To drive a strain wave gear, this cam must press a flexible ball bearing, 45 x 60 x 9 mm, into an oval that stands 0.3 mm out at two lobes and 0.3 mm in between them, equally at both lobes, while turning at up to 5,200 rpm with 156 N of thrust either way. It seats on a shaft shoulder; forward of that shoulder the shaft has a 25.99 mm pilot up to 5 mm, then a 24.97 mm nose up to 11.5 mm, and the shoulder holds four M2.5 threads on a 31 mm circle. The bearing sits at 4 to 13 mm, a seal boss of 35 mm diameter reaches back to 8.5 mm round the nose, and a wall stands at 16.5 mm. The shop makes 1,000 a year and can't grind out-of-round shapes.

An oval that can't be ground must come finished from the mill. The cam is turned from 42CrMo4 bar, already toughened to 30 HRC, so no hardening distorts it later. Oval and bore are finished in one clamping, which puts both lobes equally far from the axis.

The oval measures 45.6 by 44.4 mm. A shoulder of 47.5 mm, 4 mm wide, stops the bearing at the rear. A groove 1.6 mm wide takes a snap ring in front, so thrust is held both ways.

The front is hollowed to 37 mm. The seal boss enters with 1 mm of clearance all round, and the heads of the four M2.5 screws sit behind it. They clamp a web 5 mm thick, whose 26 mm bore fits the pilot with 0.01 mm of play. The cam is 15.6 mm long and ends 0.9 mm short of the wall.

The part in FreeCAD (millimetres):

```python
"""Wave cam, built from its front face: z runs back to the shaft's shoulder, at z = 15.6.

The X_ values also run backward, but from a face 20.5 in front of that shoulder.
"""

import math

import FreeCAD as App
import Part
from FreeCAD import Vector

EDGE, LEAD = 0.3, 0.5  # edge break, lead-in chamfer
CLEAR = {2.5: 2.9, 3: 3.4, 4: 4.5}  # ISO 273 medium
SNAP_GROOVE_W = 1.6
SNAP_SUNK = 0.6
SNAP_LIP = 1
X_WAVE = 7.5
X_CAM_SEAT = 20.5
MODULE = 0.3
FLEX_TEETH = 200
SPLINE_TEETH = 202
WAVE = MODULE * (SPLINE_TEETH - FLEX_TEETH) / 2  # radial deflection at the cam's lobes
CAM_D = 45
WAVE_BEARING_W = 9
CAM_SHOULDER_D = 47.5
CAM_RECESS_D = 37
CAM_BORE = 26
CAM_WEB_T = 5
CAM_PCD = 31
CAM_SCREWS = 4
CAM_GROOVE_D = CAM_D - 2 * SNAP_SUNK
X_CAM = X_WAVE - SNAP_GROOVE_W - SNAP_LIP


def polar(d, angle):
    return d / 2 * math.cos(math.radians(angle)), d / 2 * math.sin(math.radians(angle))


def spaced(count, start=0):
    return [start + 360 * k / count for k in range(count)]


def bolt_circle(d, count, start=0):
    return [polar(d, angle) for angle in spaced(count, start)]


CAM_SCREW_AT = bolt_circle(CAM_PCD, CAM_SCREWS, 180 / CAM_SCREWS)


def turned(outside, inside):
    """The section with all four values at each corner, measured from its own front face."""
    front = outside[0][1]
    return tuple([(d, x - front, *(*edge, 0, 0)[:2]) for d, x, *edge in side] for side in (outside, inside))


X_CAM_WEB, OVAL_L = X_CAM_SEAT - CAM_WEB_T, X_WAVE + WAVE_BEARING_W - X_CAM
CAM = turned(
    [(CAM_SHOULDER_D, X_CAM), (CAM_SHOULDER_D, X_CAM_SEAT, EDGE)],
    [(CAM_RECESS_D, X_CAM, EDGE), (CAM_RECESS_D, X_CAM_WEB, 0, 0.5), (CAM_BORE, X_CAM_WEB, EDGE), (CAM_BORE, X_CAM_SEAT, LEAD)])


def half_section(outside, inside):
    """The face that a turned piece is revolved from; its corners are square."""
    corners = outside + inside[::-1]
    points = [Vector(d / 2, 0, z) for d, z, _, _ in corners]
    edges, ends = [], []
    for k, (_, _, bevel, radius) in enumerate(corners):
        corner = points[k]
        back = (points[k - 1] - corner).normalize()
        ahead = (points[(k + 1) % len(points)] - corner).normalize()
        size = bevel or radius
        start, end = corner + back * size, corner + ahead * size
        if bevel:
            edges.append(Part.LineSegment(start, end).toShape())
        elif radius:
            middle = corner + (back + ahead) * (radius * (1 - math.sqrt(0.5)))
            edges.append(Part.Arc(start, middle, end).toShape())
        ends.append((start, end))
    for k in range(len(ends)):
        edges.append(Part.LineSegment(ends[k - 1][1], ends[k][0]).toShape())
    return Part.Face(Part.Wire(Part.sortEdges(edges)[0]))


def groove(bore, d, start, width):
    """A ring-shaped groove between two diameters."""
    base = Vector(0, 0, start)
    return Part.makeCylinder(d / 2, width, base).cut(Part.makeCylinder(bore / 2, width, base))


def holes(places, d, start, end):
    """Axial holes from one z to another."""
    return [Part.makeCylinder(d / 2, end - start, Vector(x, y, start)) for x, y in places]


# Oval and bore are finished in one clamping on the mill, in steel toughened to 30 HRC, instead of cam-ground
cam = half_section(*CAM).revolve(Vector(0, 0, 0), Vector(0, 0, 1), 360)
ellipse = Part.Ellipse(Vector(0, 0, 0), CAM_D / 2 + WAVE, CAM_D / 2 - WAVE)
oval = Part.Face(Part.Wire(ellipse.toShape())).extrude(Vector(0, 0, OVAL_L))
cam = cam.cut(Part.makeCylinder(CAM_SHOULDER_D, OVAL_L).cut(oval))
front_edge = [e for e in cam.Edges if isinstance(e.Curve, Part.Ellipse) and e.CenterOfMass.z < EDGE]
cam = cam.makeChamfer(EDGE, front_edge)
cam = cam.cut(groove(CAM_GROOVE_D, CAM_SHOULDER_D, SNAP_LIP, SNAP_GROOVE_W))
cam = cam.cut(holes(CAM_SCREW_AT, CLEAR[2.5], X_CAM_WEB - X_CAM, X_CAM_SEAT - X_CAM))

result = cam
Part.show(result)
```
